This is the top housing of a bench stirrer, and every internal unit hangs from it. Datum: stirring axis, y rearward, heights above the bench. A glass pane, 142 mm wide from y = -133.5 to 82, lies flush at 59.5, 4.5 mm deep with its backing, over a 104 mm light disc, whose board and holder are 116 mm across and reach up into the deck. Under the pane's front stand a 40.3 x 12.8 mm display at (-18, -101.5) and 10 mm touch springs at (-56, -101.5) and at x = 19.5, 35 and 56 in rows at y = -101.5 and -119; indicators shine through at (-46, -97.5) and (44, -115). M3 screws enter from below: at height 48 at (±55, ±33), (-50, -119), (4, -119), (-50, -86) and (50, -86); at 40 at (±44, 48) and (±44, 71); at 33 at (±63, ±16), (±56, -73) and (±56, 47). A rod with an M10 x 1.5 foot stands at (-61, 72.5). Sockets 12 x 11 and 9 x 11 mm face rearward at (-20, 80.5) and (20, 80.5), height 32.9. The base meets it at height 19, rising 9.3° forward of y = 12. It carries 100 N, sheds spills and grounds rod and boards. We need 4,000 a year.

Hanging units, a rod thread and a ground path in one piece call for metal, and 4,000 a year pays for a die. I cast it in A380 with mostly 2.5 mm walls, 1.8° draft on sides and rear, and 7° at the front.

The deck has a 118 mm opening for the light and two for the controls; the rest supports the pane. Bosses are 7 mm at their lower faces. The longer ones are cored from above to keep their roots thin, leaving 10 mm for the M3 thread, and those at height 33 get 2 mm ribs to the side walls.

The rod boss is blind: 15 mm of thread below a 13 mm seat, 0.5 mm above the glass. At the rear, the wall steps in to a bay 64 mm wide under an eave whose drip edge stands above the sockets and further out. Their windows need one slide. Two notches, 1 mm high, in the skirt's rear edge let seam water out. Threads, seat and boss faces stay free of powder coat.

The model, in build123d:

```python
"""Upper shell. z = 0 is the bench; y = 0 lies 25 mm in front of the stirring axis, so y here is the brief's y + 25."""

from functools import cache
from math import copysign, radians, sqrt, tan
from build123d import *

TOP = 59.5
GLASS_HALF, GLASS_FRONT, GLASS_REAR, GLASS_R = 71, -108.5, 107, 2.5
GLASS_T, MASK_T, TAPE_T = 3, 0.5, 1
MASK_Z = TOP - GLASS_T - MASK_T
BOW_R = 570  # of the front edges of glass and skirt
NOTCH_R, NOTCH_BLEND = 9.3, 4.5  # round the rod socket
STIR_AT = (0, 25)
WINDOW_R = 0.5
RIM, BEVEL_W, BEVEL_H, EDGE_R = 2, 2, 4, 0.8
SKIRT_R, SKIRT_DRAFT, FRONT_DRAFT = 5.5, 1.8, 7
SEAM_Z, SEAM_KINK, SEAM_ANGLE = 19, 37, 9.3  # level behind the kink, rising toward the front
GLASS_GAP, RECESS_DRAFT, RECESS_R = 0.6, 2.5, 0.5  # the gap is filled flush with grey silicone
WALL, ROOT_R = 2.5, 0.8  # of both shells
DECK_TOP = MASK_Z - TAPE_T
DECK_Z = DECK_TOP - WALL
LIGHT_OPENING_D, OPENING_DRAFT, OPENING_R = 118, 3, 3
KEY_OPENINGS = [((-30, -76.5), (69, 17)), ((38, -85), (52, 32))]  # middle and size
BOSS_D, BOSS_DRAFT, BOSS_CORE_D, BOSS_THREAD_L, RIB_T, RIB_H = 7, 2, 3.6, 10, 2, 12
SHORT_BOSS_Z, MAIN_BOSS_Z, LONG_BOSS_Z = 48, 40, 33  # their lower faces
CASE_SCREWS = [(x, y) for x in (-56, 56) for y in (-48, 72)]
KEY_SCREWS = [(-50, -94), (4, -94), (-50, -61), (50, -61)]
MAIN_SCREWS = [(x, y) for x in (-44, 44) for y in (73, 96)]
BRACKET_HOLES = [(x, y) for x in (-63, 63) for y in (-16, 16)]  # about the rotor's axis
HOLDER_HOLES = [(x, y) for x in (-55, 55) for y in (-33, 33)]  # about the rotor's axis
M3 = 3
BAY_Y, BAY_W, BAY_R, BAY_WALL = 105, 64, 1.6, 1.6  # at the seam
EAVE_Z, EAVE_Y, EAVE_ROOT_Y = 42, 110.2, 108.6  # the back of its drip edge, and where that meets the deck
WEEPS, WEEP, WEEP_H = [(-50, 111), (50, 111)], (5, 8), 1  # outlets for water that enters the seam
ROD_AT = (-61, 97.5)
ROD_THREAD, ROD_PITCH, ROD_DEPTH, ROD_DRILL_DEPTH, ROD_MOUTH = 10, 1.5, 15, 20, 10.2
ROD_SEAT_D, ROD_SEAT_Z = 13, TOP + 0.5  # bare, to ground the rod; it keeps a locknut's washer off the glass
ROD_BOSS_D, ROD_BOSS_Z, ROD_CORE_D, ROD_CORE_DEPTH = 14, 34, 6.8, 22.5
TUB_Z = 5
BOARD_T = 1.6
MAIN_BOARD_Z = MAIN_BOSS_Z - BOARD_T  # it hangs under the deck, with its parts on this lower face
SOCKET_H = 11
PORT_PLAY = 0.4
SOCKET_Z = MAIN_BOARD_Z - SOCKET_H / 2
DC_X, DC_W = 20, 9  # barrel socket 5.5 x 2.1
USB_X, USB_W = -20, 12  # USB type B socket
SOCKETS = [(DC_X, DC_W), (USB_X, USB_W)]
DOWN = (Align.CENTER, Align.CENTER, Align.MAX)


def slope(angle):
    return tan(radians(angle))


def about_rotor(points):
    return [(STIR_AT[0] + x, STIR_AT[1] + y) for x, y in points]


def plan(z, half, front, rear, front_r, rear_r=None, bow=BOW_R):
    """Outline at height z: straight sides and rear, bowed front, round corners."""
    corner = front + bow - sqrt(bow**2 - half**2)
    with BuildSketch(Plane.XY.offset(z), mode=Mode.PRIVATE) as outline:
        with BuildLine():
            Polyline((half, corner), (half, rear), (-half, rear), (-half, corner))
            ThreePointArc((-half, corner), (0, front), (half, corner))
        make_face()
        fillet(vertices().filter_by(lambda v: v.Y < 0), front_r)
        fillet(vertices().filter_by(lambda v: v.Y > rear - 0.01), rear_r or front_r)
    return outline.sketch.face()


def ruled(*faces):
    return Solid.make_loft([face.outer_wire() for face in faces], ruled=True)


def taper(at, z0, z1, d, draft):
    """A round boss or core, d across at z0, that widens by its draft toward z1."""
    wide = d + 2 * abs(z1 - z0) * slope(draft)
    low, high = (d, wide) if z1 > z0 else (wide, d)
    return Solid.make_cone(low / 2, high / 2, abs(z1 - z0), Plane((*at, min(z0, z1))))


def block(at, z0, z1, size, draft, r=0):
    """A rib, window or notch of that size at z0, that widens by its draft toward z1."""
    grow = abs(z1 - z0) * slope(draft)
    with BuildPart(mode=Mode.PRIVATE) as body:
        for z, more in ((z0, 0), (z1, grow)):
            with BuildSketch(Plane((*at, z))):
                Rectangle(size[0] + 2 * more, size[1] + 2 * more)
                if r:
                    fillet(vertices(), r + more)
        loft(ruled=True)
    return body.part


def below_seam(lift=0):
    """All that lies under the seam of the two shells, raised by lift."""
    reach, z = 170, SEAM_Z + lift
    with BuildPart(mode=Mode.PRIVATE) as below:
        with BuildSketch(Plane.YZ):
            Polygon((-reach, -60), (reach, -60), (reach, z), (SEAM_KINK, z), (-reach, z + (reach + SEAM_KINK) * slope(SEAM_ANGLE)), align=None)
        extrude(amount=reach, both=True)
    return below.part


def skirt_plan(z, inset=0):
    out, drop = RIM + BEVEL_W - inset, TOP - BEVEL_H - z
    side, front = out + drop * slope(SKIRT_DRAFT), out + drop * slope(FRONT_DRAFT)
    return plan(z, GLASS_HALF + side, GLASS_FRONT - front, GLASS_REAR + side, max(SKIRT_R - inset, 1.5))


def skirt(inset=0, top=DECK_Z):
    """The body within the skirt's outer face, moved in by inset."""
    return ruled(skirt_plan(TUB_Z, inset), skirt_plan(top, inset))


def pane(grow=0):
    """Outline of the glass, with the notch for the rod socket."""
    half, rear = GLASS_HALF + grow, GLASS_REAR + grow
    with BuildSketch(mode=Mode.PRIVATE) as outline:
        add(plan(0, half, GLASS_FRONT - grow, rear, GLASS_R + grow))
        with Locations((ROD_AT[0] - 20, ROD_AT[1] + 20)):
            RectangleRounded(2 * (20 + NOTCH_R - grow), 2 * (20 + NOTCH_R - grow), NOTCH_R - grow, mode=Mode.SUBTRACT)
        left = vertices().filter_by(lambda v: v.X < 0 and v.Y > 0 and (v.X < 0.01 - half or v.Y > rear - 0.01))
        fillet(left, NOTCH_BLEND + grow)
    return outline.sketch.face()


def bay(grow, draft):
    """The bay's outline, grown all round at the seam, and widening upward by its draft."""
    grow -= SEAM_Z * slope(draft)
    return block((0, BAY_Y + BAY_W / 2), 0, DECK_Z, (BAY_W + 2 * grow, BAY_W + 2 * grow), draft, BAY_R + grow)


def rear_reliefs():
    """The bay under and behind its eave, and the weep notches."""
    far = BAY_Y + 2 * BAY_W
    with BuildPart(mode=Mode.PRIVATE) as under_eave:
        with BuildSketch(Plane.YZ):
            Polygon((0, 0), (far, 0), (far, EAVE_Z), (EAVE_Y, EAVE_Z), (EAVE_ROOT_Y, DECK_Z), (0, DECK_Z), align=None)
        extrude(amount=BAY_W, both=True)
        add(bay(0, -SKIRT_DRAFT), mode=Mode.INTERSECT)
        fillet(under_eave.faces().sort_by(Axis.Z)[-1].edges(), RECESS_R)
    return [under_eave.part, *(block(at, SEAM_Z + WEEP_H, SEAM_Z - 1, WEEP, OPENING_DRAFT) for at in WEEPS)]


def ports():
    """Windows for the two sockets in the bay's back wall."""
    return [Plane.XZ * block((x, SOCKET_Z), 2 * BAY_WALL - BAY_Y, -BAY_Y - BAY_W / 3, (w + 2 * PORT_PLAY, SOCKET_H + 2 * PORT_PLAY), SKIRT_DRAFT, WINDOW_R)
            for x, w in SOCKETS]


def deck_openings():
    return [taper(STIR_AT, DECK_TOP, DECK_Z - 1, LIGHT_OPENING_D, OPENING_DRAFT),
            *(block(at, DECK_TOP, DECK_Z - 1, size, OPENING_DRAFT, OPENING_R) for at, size in KEY_OPENINGS)]


LONG_BOSSES = about_rotor(BRACKET_HOLES) + CASE_SCREWS
BOSSES = [(at, z) for z, places in ((SHORT_BOSS_Z, about_rotor(HOLDER_HOLES) + KEY_SCREWS), (MAIN_BOSS_Z, MAIN_SCREWS), (LONG_BOSS_Z, LONG_BOSSES)) for at in places]


def boss_cores():
    """Cored from above: the roots of the longer bosses, and a lead for the rod socket's drill."""
    return [*(taper(at, z + BOSS_THREAD_L, DECK_TOP, BOSS_CORE_D, BOSS_DRAFT) for at, z in BOSSES if z + BOSS_THREAD_L < DECK_TOP),
            taper(ROD_AT, ROD_SEAT_Z - ROD_CORE_DEPTH, ROD_SEAT_Z, ROD_CORE_D, BOSS_DRAFT)]


def glass_recess():
    with BuildPart(mode=Mode.PRIVATE) as recess:
        extrude(Pos(0, 0, DECK_TOP) * pane(GLASS_GAP), TOP - DECK_TOP, dir=(0, 0, 1), taper=-RECESS_DRAFT)
        fillet(recess.faces().sort_by(Axis.Z)[0].edges(), RECESS_R)
    return recess.part


@cache
def upper_casting():
    """The upper shell as it leaves the die."""
    rim = plan(TOP, GLASS_HALF + RIM, GLASS_FRONT - RIM, GLASS_REAR + RIM, GLASS_R + RIM)
    wall_x, wall_y = GLASS_HALF + RIM + BEVEL_W, GLASS_REAR + RIM + BEVEL_W
    with BuildPart() as room:  # under the deck, between the bosses and their ribs
        add(skirt(WALL))
        add(bay(BAY_WALL, SKIRT_DRAFT), mode=Mode.SUBTRACT)
        add([taper(at, z, DECK_Z, BOSS_D, BOSS_DRAFT) for at, z in BOSSES], mode=Mode.SUBTRACT)
        add(taper(ROD_AT, ROD_BOSS_Z, DECK_Z, ROD_BOSS_D, BOSS_DRAFT), mode=Mode.SUBTRACT)
        fillet(room.faces().sort_by(Axis.Z)[-1].edges(), ROOT_R)
        for x, y in LONG_BOSSES:
            add(block(((x + copysign(wall_x, x)) / 2, y), DECK_Z - RIB_H, DECK_Z, (wall_x - abs(x), RIB_T), BOSS_DRAFT), mode=Mode.SUBTRACT)
        x, y = ROD_AT
        add(block(((x - wall_x) / 2, y), ROD_BOSS_Z + RIB_T, DECK_Z, (wall_x + x, RIB_T), BOSS_DRAFT), mode=Mode.SUBTRACT)
        add(block((x, (y + wall_y) / 2), ROD_BOSS_Z + RIB_T, DECK_Z, (RIB_T, wall_y - y), BOSS_DRAFT), mode=Mode.SUBTRACT)
    with BuildPart() as shell:
        add(ruled(skirt_plan(TUB_Z), skirt_plan(TOP - BEVEL_H), rim))
        fillet(shell.faces().sort_by(Axis.Z)[-1].edges(), EDGE_R)
        add(taper(ROD_AT, ROD_SEAT_Z, TOP, ROD_SEAT_D, RECESS_DRAFT))
        add([below_seam(), room.part, glass_recess()], mode=Mode.SUBTRACT)
        add(deck_openings() + rear_reliefs() + boss_cores(), mode=Mode.SUBTRACT)
        add(ports(), mode=Mode.SUBTRACT)
    return shell.part


tap_drill = (ROD_THREAD - ROD_PITCH) / 2
with BuildPart() as shell:
    add(upper_casting())
    with Locations(*[(x, y, DECK_TOP) for (x, y), _ in BOSSES]):
        Cylinder(M3 / 2, DECK_TOP - LONG_BOSS_Z, align=DOWN, mode=Mode.SUBTRACT)
    with Locations((*ROD_AT, ROD_SEAT_Z)):
        CounterSinkHole(ROD_THREAD / 2, ROD_MOUTH / 2, ROD_DEPTH, 90)
        Cylinder(tap_drill, ROD_DRILL_DEPTH, align=DOWN, mode=Mode.SUBTRACT)
    with Locations((*ROD_AT, ROD_SEAT_Z - ROD_DRILL_DEPTH)):
        Cone(0, tap_drill, tap_drill / slope(59), align=DOWN, mode=Mode.SUBTRACT)  # the drill's point

result = shell.part
```
